The coils of a 200 V servo motor must be kept off the iron of their slots. Radii are from the shaft's axis. Each slot starts under the tooth tips at radius 51.2 mm, where it is 4.1 mm wide. Its flanks open at 5° a side and run into a round end of 3.57 mm radius, centred at radius 68.5 mm. The mouth under it is 2.4 mm wide. The stack is 170 mm long, and the coils run straight for 4 mm beyond each end before they bend. Wires are laid in by hand through the mouth; a separate wedge then closes the slot and laps the liner's flanks. The winding reaches about 130 °C and is varnished. 72,000 pieces a year.

The film has to be thin, because every tenth of a millimetre comes off the copper, yet survive wires being pushed past it. I choose 0.25 mm PET film faced with aramid paper, for the 130 °C winding. A steel-rule die cuts flat blanks, which are formed hot over a bar into the slot's U.

The liner follows the flanks and the round end with 0.08 mm of play, which the varnish fills. Its edges stop just outside the tooth tips, so the tips hold it in while the mouth stays clear for the wires. At 176 mm it stands 3 mm out of the stack at each end. That gives a creepage path past the sharp edge of the last sheet, and still ends within the coil's straight 4 mm.

CAD program (CadQuery, mm):

```python
"""Slot liner."""

import math
import cadquery as cq

SHEET_T, SHEETS = 0.5, 340  # stacked to height, within a sheet, and welded under the press
STACK = SHEET_T * SHEETS
STATOR_SLOTS = 36
SLOT_ANGLE = 360 / STATOR_SLOTS
TOOTH_W = 4.8
TIP_R, SLOT_END_R = 51.2, 68.5  # under the tooth tips; centre of the slot's round end
FILM_T, LINER_L, SLOT_PLAY = 0.25, STACK + 6, 0.08  # the film's thickness, the liner's length and its play in the slot, which the varnish fills
FLANK = math.radians(SLOT_ANGLE / 2)
SLOT_END_ROUND = SLOT_END_R * math.sin(FLANK) - TOOTH_W / 2


def slot_half_width(r, inset=0):
    """The teeth have parallel flanks, so a slot widens outward."""
    return r * math.tan(FLANK) - (TOOTH_W / 2 + inset) / math.cos(FLANK)


def slot_shape(start, inset=0):
    """A slot along X from the radius start to its round end."""
    end = SLOT_END_ROUND - inset
    x, y = SLOT_END_R - end * math.sin(FLANK), end * math.cos(FLANK)
    half_width = slot_half_width(start, inset)
    return (
        cq.Workplane("XY")
        .moveTo(x, y)
        .lineTo(start, half_width)
        .lineTo(start, -half_width)
        .lineTo(x, -y)
        .threePointArc((SLOT_END_R + end, 0), (x, y))
        .close()
    )


LINER_START, LINED = TIP_R + SLOT_PLAY, FILM_T + SLOT_PLAY

outside = slot_shape(LINER_START, SLOT_PLAY).extrude(LINER_L / 2, both=True)
inside = slot_shape(TIP_R, LINED).extrude(LINER_L / 2, both=True)
liner = outside.cut(inside)

result = liner
```
